Inside a lift arm's handle one shaft carries the load from swivel to hook, past the electronics. Heights are from the underside of the handle's head.

- Top: a 3 mm plate at 138.5, with a 30.2 mm hole and a tongue 5.8 wide that reaches to 12.4 mm from the axis. A nut-like housing, M30 × 1.5, clamps it from 141.5 up.
- A circuit board at 37 has a 28 mm opening.
- Grip: slides 6 mm each way on two 20 mm dry bushes. Its inner shoulders lie at −58 and −140. Beyond each sits a 1 mm washer and a spring, 26 mm across, 33 long when fitted. The grip may move only above 9 N, and must come back to neutral.
- A 4 mm dog in the grip, at −100, stops it turning. It must line up with the plate's tongue.
- Hook coupling: M16, top face at −174, with a set screw at −179.5.

Load 829 N, 1,025 N at proof. 200 a year.

Steps in one turned bar give every neighbour its seat. A 36 mm collar stands under the plate. Below it the shaft is 26 mm, to pass the board; at −24 it drops to 19.95 mm for the bushes, and that step backs the upper spring. The coupling's face backs the lower one.

Snap-ring grooves at −58 and −140 stop the washers there. Each spring is thus held at 9 N by the shaft itself, and the grip rests between them without play. Each groove is 1.3 mm wide, because a 1.2 mm ring may not go into one of its own width. The extra 0.1 mm lies on the spring's side, so that the washers stay where they are.

The weakest section is the 13 mm neck behind the M16 thread, where the set screw stands: 829 N on 133 mm² is 6 MPa. As the only load path, in 42CrMo4, it has a very wide margin.

A keyway 18.2 mm long lets the dog travel. It and the tongue's keyway are milled in one set-up, which keeps them in line.

CAD program (CadQuery, mm):

```python
"""Load shaft. Both keyways lie in one line, so that the grip's dog lines up with the tongue of the plate, here called the chassis."""

import cadquery as cq

RING_20 = (19.2, 22.7, 1.2)
SHELL_T = 2.5
CROWN_ROWS = [(83, 125, 38), (139, 104, 32), (144, 96, 29)]
ROOF = CROWN_ROWS[-1][0]
CHASSIS_T = 3
CHASSIS_Z = ROOF - SHELL_T - CHASSIS_T
SWIVEL_M = 30
SHAFT_D, SHAFT_UPPER, SHAFT_COLLAR, SHAFT_STEP, SHAFT_FOOT, HOOK_M = 19.95, 26, 36, -24, -174, 16
CHASSIS_KEY = (6, 12)  # width and floor of the keyway that clocks the head
GRIP_TRAVEL = 6
GRIP_SPRING = (26, 1.4, 33)
GRIP_WASHER = (20, 28, 1)
GRIP_DOG = (4, 3.25)
KEY_Z = -100
NECK_D = 13
NECK_L = 8.2
STUD_L = 22

SWIVEL_FOOT = ROOF - SHELL_T
SHAFT_THREAD = (SWIVEL_FOOT + 3, SWIVEL_FOOT + 18)
FOOT_THREAD = (SHAFT_FOOT - STUD_L, SHAFT_FOOT - NECK_L)
KEYWAY = (GRIP_DOG[0] + 0.2, GRIP_DOG[0] + 2.2 + 2 * GRIP_TRAVEL, 3.5)  # width, length, depth: the dog only keeps the grip from turning
GRIP_SEATS = (SHAFT_FOOT + GRIP_SPRING[2] + GRIP_WASHER[2], SHAFT_STEP - GRIP_SPRING[2] - GRIP_WASHER[2])
SHAFT_PILOT = SWIVEL_FOOT - 0.5
SHAFT_GROOVES = [(GRIP_SEATS[0] - 0.1, GRIP_SEATS[0] + RING_20[2]), (GRIP_SEATS[1] - RING_20[2], GRIP_SEATS[1] + 0.1)]  # 0.1 wider than the ring, on the spring's side

(tip, neck), (relief, top), pilot = FOOT_THREAD, SHAFT_THREAD, SHAFT_PILOT
grooves = [c for low, high in SHAFT_GROOVES for c in ((SHAFT_D, low), (RING_20[0], low), (RING_20[0], high), (SHAFT_D, high))]

# The half section through (diameter, z)
corners = [
    (0, tip),
    (HOOK_M - 2 * 1.4, tip), (HOOK_M, tip + 1.4),
    (HOOK_M, neck), (NECK_D, neck),
    (NECK_D, SHAFT_FOOT),
    (SHAFT_D - 2 * 0.8, SHAFT_FOOT), (SHAFT_D, SHAFT_FOOT + 0.8),
    *grooves,
    (SHAFT_D, SHAFT_STEP), (SHAFT_UPPER, SHAFT_STEP),
    (SHAFT_UPPER, CHASSIS_Z - 8),
    (SHAFT_COLLAR - 2 * 0.5, CHASSIS_Z - 8), (SHAFT_COLLAR, CHASSIS_Z - 8 + 0.5),
    (SHAFT_COLLAR, CHASSIS_Z), (SWIVEL_M, CHASSIS_Z),
    (SWIVEL_M, pilot), (SWIVEL_M - 2.4, pilot),
    (SWIVEL_M - 2.4, relief), (SWIVEL_M, relief),
    (SWIVEL_M, top - 1.2), (SWIVEL_M - 2 * 1.2, top),
    (0, top),
]
shaft = (
    cq.Workplane("XZ")
    .polyline([(d / 2, z) for d, z in corners])
    .close()
    .revolve(360, (0, 0), (0, 1))
)

grip_keyway = (
    cq.Workplane("YZ", origin=(-SHAFT_D / 2, 0, KEY_Z))
    .slot2D(KEYWAY[1], KEYWAY[0], 90)
    .extrude(KEYWAY[2])
)
chassis_keyway = (
    cq.Workplane("YZ", origin=(-CHASSIS_KEY[1], 0, top))
    .slot2D(2 * (top - CHASSIS_Z) + CHASSIS_KEY[0], CHASSIS_KEY[0], 90)
    .extrude(-SHAFT_COLLAR / 2)
)

result = shaft.cut(grip_keyway).cut(chassis_keyway)
```
